Forty of these sheets make the 14 mm long core of a brushless motor with twelve coils inside fourteen turning magnets. We need 200,000 a year, at low cost.

From the motor's axis:
- The core sits on a fixed tube of 10.92 mm diameter, with a keyway 1.7 mm wide whose floor lies at radius 5.0 mm. The core passes 0.38 N m on to it.
- The magnets' inner faces turn at radius 14.3 mm.
- Each tooth carries eight turns of 0.8 mm wire over a 0.15 mm insulating coat. The wire is wound in from outside.
- A tooth carries 47 µWb, reversing at up to 1,727 Hz. Keep it below about 1.7 T.
- Sheets must hold together as a pack before coating, with their keys in line.

Forty sheets in 14 mm means 0.35 mm each, and 200,000 a year pays for a progressive die. M270-35A is silicon steel of that thickness.

The flux fixes the tooth: 47 µWb through 2 × 14 mm is 1.68 T. The ring behind the slots is 1.8 mm wide and carries half of that flux, so it runs below 1 T. A 28 mm outside leaves 0.3 mm of air to the magnets.

Shoes widen the teeth to about 5.8 mm at the rim and leave slot mouths of 1.5 mm. With the coat on both sides, 1.2 mm is left for a 0.8 mm wire. Slot corners are rounded by 0.3 mm.

The 11 mm bore has a key, 1.5 mm wide and 0.4 high, with 0.1 mm of play on each side. Four half-sheared pegs, 0.82 mm across, press into 0.8 mm pits in the next sheet. They sit at the roots of teeth, where the steel is widest. With pegs on every sheet, the die would also press each core on to the next, and the packs would not come apart. So every fortieth sheet has four 0.8 mm holes right through in place of the pits and pegs. They still grip the pegs of the sheet beside them, and leave none standing out of the pack. The program draws the other thirty-nine; with `PARTING_SHEET` set to True it draws the fortieth.

The part in build123d (millimetres):

```python
"""Lamination."""

import math
from build123d import *

STATOR_D, STATOR_BORE = 28, 11
SHEET = 0.35
TEETH, TOOTH_W = 12, 2  # with eight turns and N35SH magnets: 970 rpm/V cold
TOOTH_ROOT, SHOE_AT, SHOE_W = 7.3, 13, 5.4
SLOT_CORNER = 0.3
KEY_W, KEY_H, KEY_ANGLE = 1.5, 0.4, 90
INTERLOCKS, INTERLOCK_CIRCLE = 4, 13.4  # half-sheared pegs, which the die presses into the pits of the next sheet
PIT_D, PEG_H = 0.8, 0.2
PEG_D = PIT_D + 0.02
PARTING_SHEET = False  # True draws every fortieth sheet, which keeps the die from pressing one core on to the next


def polar(radius, angle):
    return radius * math.cos(math.radians(angle)), radius * math.sin(math.radians(angle))


def round_the_axis(count, first=0):
    return [first + 360 * k / count for k in range(count)]


INTERLOCK_PLACES = [polar(INTERLOCK_CIRCLE / 2, a) for a in round_the_axis(INTERLOCKS, 360 / TEETH)]


def winding_slot():
    """Corners of the slot between two teeth, lying along +X."""
    flank = [Vector(TOOTH_ROOT, -TOOTH_W / 2), Vector(SHOE_AT, -TOOTH_W / 2), Vector(SHOE_AT, -SHOE_W / 2)]
    side = [(p.X, p.Y) for p in (q.rotate(Axis.Z, 180 / TEETH) for q in flank)]
    side.append((STATOR_D / 2 + 0.6, side[-1][1]))
    return [(x, -y) for x, y in side] + side[::-1]


def lamination_outline():
    with BuildSketch() as slot:
        Polygon(*winding_slot(), align=None)
        fillet(slot.vertices(), SLOT_CORNER)
    with BuildSketch() as outline:
        Circle(STATOR_D / 2)
        with PolarLocations(0, TEETH, start_angle=180 / TEETH):
            add(slot.sketch, mode=Mode.SUBTRACT)
    return outline.sketch


with BuildPart() as lamination:
    with BuildSketch():
        add(lamination_outline())
        Circle(STATOR_BORE / 2, mode=Mode.SUBTRACT)
        with Locations(polar(STATOR_BORE / 2, KEY_ANGLE)):
            Rectangle(2 * KEY_H, KEY_W, rotation=KEY_ANGLE)
    extrude(amount=SHEET)
    # Interlocks: a pit below, a peg above; in the parting sheet, a hole right through
    with Locations(*INTERLOCK_PLACES):
        Cylinder(PIT_D / 2, SHEET if PARTING_SHEET else PEG_H, align=(Align.CENTER, Align.CENTER, Align.MIN), mode=Mode.SUBTRACT)
        if not PARTING_SHEET:
            with Locations((0, 0, SHEET)):
                Cylinder(PEG_D / 2, PEG_H, align=(Align.CENTER, Align.CENTER, Align.MIN))

result = lamination.part
```
